Design the cup that holds one ball joint of a car's stabilizer link. Sizes are from the ball's centre, with z along the stud towards its thread.

- A 22 mm ball sits in a plastic seat, 25 mm outside. The seat's foot is a 45 degree cone that starts at z = -6; its top is at z = 10.8. Ball and seat go in together from the top and must stay in under a 2 kN pull.
- The ball's flat end is at z = -9.3, with grease below it.
- The stud tilts 18 degrees every way. Its neck is 11.5 mm across, growing along a 6 mm radius from z = 12.5.
- A 9 mm mild steel rod, flared to 11.5 mm at its end, is welded to the side at z = 0, and brings 2.5 kN, push and pull.
- A rubber boot's bead, 27.6 mm inside and 3 mm high, sits from z = 6.5 and needs 0.5 mm of stretch a side.
- Room: 42 mm across, and down to z = -15.
- Road spray; 200,000 a year.

I make this a blind cup, open only where the ball goes in, so the base can't leak. It is extruded cold from C10C, a soft steel that welds to the rod and lets the rim bend. Bore, groove and rim are then turned in one chucking. Zinc plating follows the welding.

The outside is 32 mm and the bore 25, which leaves a 3.5 mm wall behind the weld. The floor is 2 mm thick in the middle, 1.7 mm clear of the ball's flat end when the stud is straight. A push along the stud goes into the 45 degree cone round it, where the seat stands. The rod's push and pull come in from the side, and go from the bore's wall through the seat to the ball.

The boot's groove is 28.6 mm across, with a 30.4 mm flange above it to keep the bead down.

The rim is 1.2 mm thick and is rolled in over the seat to a 21.2 mm opening. Its chamfered edge lets the stud tilt 20.3 degrees. The opening is only 0.4 mm a side under the ball, so the seat does the holding and the rim traps the seat.

CAD program (OpenSCAD, mm):

```openscad
// Housing.

$fn = 96;

CUP_D = 32;
BASE_Z = -13;
BASE_D = 24;
BASE_CHAMFER_H = 4.5;
BASE_R = 3;
CORNER_R = 1;
GROOVE_Z = 6.5;
GROOVE_W = 3;
GROOVE_D = 28.6;
FLANGE_D = 30.4;
FLANGE_H = 0.8;
FLANGE_CHAMFER = 0.4;
BORE_D = 25;
FLOOR_T = 2;  // under the ball's end; a push along the stud goes into the thick cone round it
FLOOR_CHAMFER = 5;
RIM_T = 1.2;
RIM_R = 0.5;  // inside the rolled rim
RIM_CHAMFER = 0.7;
RIM_LEAD = 0.3;  // leads the seat into the bore
MOUTH_D = 21.2;  // less than the ball
FLOOR_Z = BASE_Z + FLOOR_T;
FLANGE_Z = GROOVE_Z + GROOVE_W;
FLANGE_TOP = FLANGE_Z + FLANGE_H;
RIM_Z = FLANGE_TOP + RIM_R;

open_rim = 0;
eps = 0.01;

function unit(v) = v / norm(v);

// Points on an arc, from one angle to the other.
function arc(center, r, from, to) =
    let (n = max(2, ceil($fn * abs(to - from) / 360)))
    [for (i = [0 : n]) let (a = from + (to - from) * i / n) center + r * [cos(a), sin(a)]];

// Points that round the corner p between its neighbours a and b.
function fillet(a, p, b, r) =
    let (
        u = unit(a - p),
        v = unit(b - p),
        half = acos(u * v) / 2,
        center = p + unit(u + v) * r / sin(half),
        d = p + u * r / tan(half) - center,
        from = atan2(d[1], d[0]),
        turn = (cross(u, v) < 0 ? 1 : -1) * (180 - 2 * half)
    )
    arc(center, r, from, from + turn);

// The cup up to the top of the flange.
module cup_profile() {
    bore = BORE_D / 2;
    base = [BASE_D / 2, BASE_Z];
    side = [CUP_D / 2, BASE_Z + BASE_CHAMFER_H];
    seat = [bore, FLOOR_Z + FLOOR_CHAMFER];
    floor_edge = [bore - FLOOR_CHAMFER, FLOOR_Z];
    polygon(concat(
        [[0, BASE_Z]],
        fillet([0, BASE_Z], base, side, BASE_R),
        fillet(base, side, [CUP_D / 2, GROOVE_Z], CORNER_R),
        [
            [CUP_D / 2, GROOVE_Z],
            [GROOVE_D / 2, GROOVE_Z],
            [GROOVE_D / 2, FLANGE_Z],
            [FLANGE_D / 2, FLANGE_Z],
            [FLANGE_D / 2, FLANGE_TOP - FLANGE_CHAMFER],
            [FLANGE_D / 2 - FLANGE_CHAMFER, FLANGE_TOP],
            [bore, FLANGE_TOP],
            seat
        ],
        fillet(seat, floor_edge, [0, FLOOR_Z], CORNER_R),
        [[0, FLOOR_Z]]
    ));
}

// With open_rim, the rim still stands straight, that high.
module rim_profile(open_rim = 0) {
    bore = BORE_D / 2;
    start = [bore, FLANGE_TOP - eps];
    outside = [bore + RIM_T, FLANGE_TOP - eps];
    if (open_rim > 0) {
        top = FLANGE_TOP + open_rim;
        polygon([
            start,
            outside,
            [bore + RIM_T, top - RIM_CHAMFER],
            [bore + RIM_T - RIM_CHAMFER, top],
            [bore + RIM_LEAD, top],
            [bore, top - RIM_LEAD]
        ]);
    } else {
        edge = [MOUTH_D / 2, RIM_Z + RIM_T];
        lead = [MOUTH_D / 2, RIM_Z];
        center = [bore - RIM_R, FLANGE_TOP];
        // rim, rolled in over the seat
        polygon(concat(
            [start, outside],
            arc(center, RIM_R + RIM_T, 0, 90),
            [
                edge + [RIM_CHAMFER, 0],
                edge - [0, RIM_CHAMFER],
                lead + [0, RIM_LEAD],
                lead + [RIM_LEAD, 0]
            ],
            arc(center, RIM_R, 90, 0)
        ));
    }
}

module housing() {
    rotate_extrude()
        union() {
            cup_profile();
            rim_profile(open_rim);
        }
}

housing();
```
